Four motor cables leave the harness just above a robot's hollow main joint. The joint twists the harness 170 degrees each way, and without a fixed point that twist would work on the motor plugs. Give them that point.

Origin is the joint's axis, x toward the main motor. The cables rise on a radius of 19.5 mm: 8 mm ones at -90 and -150 degrees, 5 mm ones at -60 and -120. The rest of the harness, 34 mm across at its widest, comes up the middle of the cable tube and bends away toward 110 degrees at the tube's end; at your level its centre is already 17 mm off the axis. The cable tube ends 26 mm below your seat. The seat has M4 threads at (12, -38) and (12, -51), and the motor's flange occupies everything beyond x = 25 at your level. It's dry but greasy in there. 400 a year.

All four cables lie on one side of the axis, so the part can be a flat crescent that reaches in from the screws. It is laser-cut from 3 mm stainless 304 and tumbled, because the cables rest on its edges.

The inner edge is an arc of 19.5 mm radius, which leaves the 34 mm harness free. Four notches open from it, centred on the cables: 8.4 mm wide for the 8 mm cables and 5.4 mm for the 5 mm ones. Each cable stays where it rises and is pressed in from the side.

Five 3 mm holes on a 25 mm radius lie between and beside the notches, so every cable has a tie hole on both sides. At least 2 mm of metal remains between hole and notch. Two 4.5 mm screw holes, 13 mm apart, keep the plate from turning. Its edge reaches x = 22.7, 2.3 mm short of the motor.

The model, in CadQuery:

```python
"""Turret comb. The cables of the J1 and J2 motors are tied into its notches, so that J1 twists them below it and not at their plugs"""

import math
import cadquery as cq


def polar(radius, angle):
    return radius * math.cos(math.radians(angle)), radius * math.sin(math.radians(angle))


CLEAR = {3: 3.4, 4: 4.5, 5: 5.5, 6: 6.6, 8: 9, 10: 11}
COMB_SCREWS = [(12, -38), (12, -51)]
COMB_R, COMB_CABLES = 19.5, {(1, 0): (-90, 8), (1, 1): (-60, 5), (2, 0): (-150, 8), (2, 1): (-120, 5)}  # motor and lead: angle from the J1 motor, and diameter


def belt(outline):
    """An outline is a belt laid anticlockwise round circles, each given as (x, y, radius)."""
    def normal(a, b):
        angle = math.atan2(b[1] - a[1], b[0] - a[0]) - math.acos((a[2] - b[2]) / math.dist(a[:2], b[:2]))
        return math.degrees(angle)

    normals = [normal(a, b) for a, b in zip(outline, outline[1:] + outline[:1])]
    wire = cq.Workplane("XY")
    for k, (x, y, r) in enumerate(outline):
        start = normals[k - 1]
        swing = (normals[k] - start) % 360
        first, middle, last = [
            (x + dx, y + dy) for dx, dy in (polar(r, start + part * swing) for part in (0, 0.5, 1))
        ]
        wire = wire.moveTo(*first) if k == 0 else wire.lineTo(*first)
        wire = wire.threePointArc(middle, last)
    return wire.close()


TURRET_COMB_THICK = 3
TIE_HOLE = 3

ties = [polar(25, a) for a in range(-165, -44, 30)]
comb = (
    belt([(*ties[4], 5), (*ties[0], 5), (*ties[1], 5), (*COMB_SCREWS[1], 6)])
    .extrude(TURRET_COMB_THICK)
    .pushPoints(COMB_SCREWS).circle(CLEAR[4] / 2).cutThruAll()
    .pushPoints(ties).circle(TIE_HOLE / 2).cutThruAll()
    .cut(cq.Workplane("XY").circle(COMB_R).extrude(TURRET_COMB_THICK))
)
for angle, d in COMB_CABLES.values():
    comb = comb.cut(
        cq.Workplane("XY").pushPoints([polar(COMB_R, angle)]).circle(d / 2 + 0.2).extrude(TURRET_COMB_THICK)
    )

result = comb
```
